The take-up roll draws finished cloth out of the loom. You are designing its body. A rubber sleeve with a bore of 150 and a length of 2,024 covers it from end to end. At each end a steel journal with a disc 131.9 in diameter and 30 thick goes in, its outer face 6 inside the body's end. The journals' bearings are 2,314 apart between middles. Cloth 1.6 m wide pulls with 4 kN in all, and the drive can put in 530 N m. The roll turns at under 2 rpm. To keep the cloth even across its width, the body may not bow more than 0.5 mm.

Stiffness settles this piece. I take S355 tube, which welds well to steel journals, skim it to 149.9 to suit the sleeve and leave a bore of 130. The second moment is π(149.9⁴ − 130⁴) / 64 = 10.8 million mm⁴. With 4 kN spread over 1.6 m in the middle of the span, the bow is about 0.37 mm, inside the 0.5 allowed.

Both ends are bored to 132 for a depth of 36. The 130 bore behind leaves a step of 1 that stops each disc and sets its depth. The last 6 in front of the disc stay free as a corner for the weld.

Both seats are cut in the lathe with the outside, so the journals line up with the surface that moves the cloth.

CAD program (CadQuery, mm):

```python
"""Take up roll. The tube, bored at both ends for its journals."""

import cadquery as cq

TAKE_UP_D = 160
ROLL_HALF = 1012
COVERING_T, TAKE_UP_WALL, JOURNAL_PLUG = 5, 10, (132, ROLL_HALF - 36)

plug, depth = JOURNAL_PLUG

part = (
    cq.Workplane("YZ")
    .circle((TAKE_UP_D - 2 * COVERING_T - 0.1) / 2)
    .circle((TAKE_UP_D - 2 * (COVERING_T + TAKE_UP_WALL)) / 2)
    .extrude(ROLL_HALF, both=True)
)
for end in (">X", "<X"):
    part = part.faces(end).workplane(origin=(0, 0, 0)).circle(plug / 2).cutBlind(depth - ROLL_HALF)

result = part
```
